A household shredder splits discs and bank cards into strips. Wheels on a driven shaft press the disc against a grooved steel bar, pull it through and cut it. This part is one wheel.

Datum: the shaft axis.
- Shaft: hexagon, 12 mm across flats, 36 rpm. Sleeves of 18 mm outside diameter, cut to suit, hold the wheels 32 mm apart.
- The bar's face is 14.65 mm from the axis. Along its travel, the disc passes the bar from 12.4 to 2.4 mm before it reaches the axis.
- Each groove in the bar is 3 mm wide and 3 mm deep.
- Work: polycarbonate discs 1.2 mm thick, sometimes two at once; cards 0.76 mm thick.
- Load: three wheels share about 20 N m.
- The wheel must grip the disc as well as cut it.
- 300,000 a year.

To part the disc fully, the rim has to pass beyond the bar's face without touching the groove's floor. The tips turn at 16.9 mm radius. Where the disc leaves the bar they stand 2.1 mm past its face, with 0.9 mm left to the floor.

Each wheel takes 6.7 N m, or about 390 N at the rim. A smooth edge could slip on polycarbonate, so the rim has 16 teeth, 1.1 mm deep, which bite and pull.

The wheel is stamped from 1 mm C45 strip, which leaves 1 mm a side in the groove. It is hardened to 50 HRC, then the edge is ground from both faces. The bevel starts at 14 mm radius and leaves a land of about 0.2 mm. A hexagonal hole, 12.1 mm across flats, takes the drive directly.

CAD program (OpenSCAD, mm):

```openscad
// Slitter.

$fn = 96;

HEX = 12;
HEX_PLAY = 0.05;
SLITTER_R = 17;
SLITTER_ROOT = 14;
SLITTER_T = 1;
SLITTER_LAND = 0.2;
SLITTER_GULLET = 15.8;
SLITTER_POINTS = 16;

// The [x, y] of a point at a distance and angle from a centre.
function beside(centre, distance, angle) =
    centre + distance * [cos(angle), sin(angle)];

function slitter_outline() =
    let (tooth = [[SLITTER_GULLET, 0], [SLITTER_R - 0.1, 0.4], [SLITTER_R - 0.1, 0.6]])
    [for (k = [0 : SLITTER_POINTS - 1], p = tooth)
        beside([0, 0], p[0], (k + p[1]) * 360 / SLITTER_POINTS)];

module teeth() {
    linear_extrude(2 * SLITTER_T, center = true)
        difference() {
            polygon(slitter_outline());
            circle(d = (HEX + 2 * HEX_PLAY) / cos(30), $fn = 6);
        }
}

module slitter() {
    intersection() {
        rotate_extrude()
            polygon([
                [0, -SLITTER_T / 2],
                [SLITTER_ROOT, -SLITTER_T / 2],
                [SLITTER_R, -SLITTER_LAND / 2],
                [SLITTER_R, SLITTER_LAND / 2],
                [SLITTER_ROOT, SLITTER_T / 2],
                [0, SLITTER_T / 2]
            ]);
        teeth();
    }
}

slitter();
```
